In a toilet auger, the end turns of a sprung cable sit in a round thread on the tip of a 7 mm crank rod, and cranking tends to open them. This part must hold them in the thread under 1 N m and a 100 N pull. Taking the rod's tip as datum, the turns measure 11.2 mm over the wire from 29.9 mm up the rod to 1.2 mm beyond the tip, then narrow to the cable's 9.5 mm at 5.8 mm beyond it. The joint slides and turns in a tube of 17.25 mm bore with at least 2 mm to spare on the diameter. It is drawn right out of the tube's top and has to find its way back in, and nothing stiff may reach more than 7.9 mm beyond the tip, where the tube starts to bend. Water runs over it, and 30,000 are made a year.

The turns must be squeezed after the rod is in them, so I choose a soft sleeve that is crimped in place. Mild steel S235 tube flows without cracking; it is sawn, turned at both ends, tumbled and zinc plated first.

Crimped, its bore is 11.14 mm, a little under the 11.2 mm of the turns, so it presses them into the thread to stop them opening; its hold is to be tested. With a 1 mm wall it is 13.1 mm across and clears the tube by 4.1 mm.

The parallel part is 32.2 mm long and covers all the wide turns, with about 1 mm over at the rod's side. The same die stroke closes the next 4.6 mm to a cone that follows the narrowing turns down to 10.3 mm outside. Its wall ends in a 0.4 mm lip, which the dies can't make from a 1 mm wall, as closing thickens it; so this end is first turned to a taper on the outside, down to a wall of 0.35 mm. That nose leads the joint back into the tube and ends 5.8 mm beyond the tip, inside the limit. The back edge has a 0.4 mm chamfer.

The model, in FreeCAD:

```python
"""Ferrule. Presses the seat's turns into the rod's thread, and keeps them there when cranking would open them."""

import FreeCAD as App
import Part
from FreeCAD import Vector

RUN = 644
ROD_D = 7
SHANK = 640
GROOVE = 0.4  # depth of the round thread on its tip, which has the cable's pitch and hand and is drawn plain
THREAD_D = ROD_D + GROOVE  # rolling raises the crests as far as it sinks the root
FERRULE_WALL, FERRULE_LIP, FERRULE_CHAMFER = 1, 0.4, 0.4
TIGHT = 0.06  # on the diameter; the crimp really flows some tenths in between the cable's turns
CRANK_OUT = 32
TIP_Y = RUN + CRANK_OUT - SHANK
CABLE_D, WIRE = 9.5, 2.3
PITCH = WIRE  # the turns are wound pressed together, so that the rated pull doesn't open them
SEAT_R, SEAT_TURNS, STEP_TURNS = (THREAD_D + WIRE) / 2 - GROOVE, 13, 2  # the first turns are wider, and screw on the rod
SEAT_L = SEAT_TURNS * PITCH
SEAT_Y = TIP_Y + SEAT_L - WIRE / 2
STEP_Y = SEAT_Y - SEAT_L
BODY_Y = STEP_Y - STEP_TURNS * PITCH

bore, nose, top = SEAT_R + (WIRE - TIGHT) / 2, BODY_Y - TIP_Y, SEAT_Y + WIRE - TIP_Y
profile = Part.makePolygon([
    Vector(CABLE_D / 2, 0, nose),
    Vector(CABLE_D / 2 + FERRULE_LIP, 0, nose),
    Vector(bore + FERRULE_WALL, 0, STEP_Y - TIP_Y),
    Vector(bore + FERRULE_WALL, 0, top - FERRULE_CHAMFER),
    Vector(bore + FERRULE_WALL - FERRULE_CHAMFER, 0, top),
    Vector(bore, 0, top),
    Vector(bore, 0, STEP_Y - TIP_Y),
    Vector(CABLE_D / 2, 0, nose),
])
ferrule = Part.Face(profile).revolve(Vector(0, 0, 0), Vector(0, 0, 1), 360)

result = ferrule
Part.show(result)
```
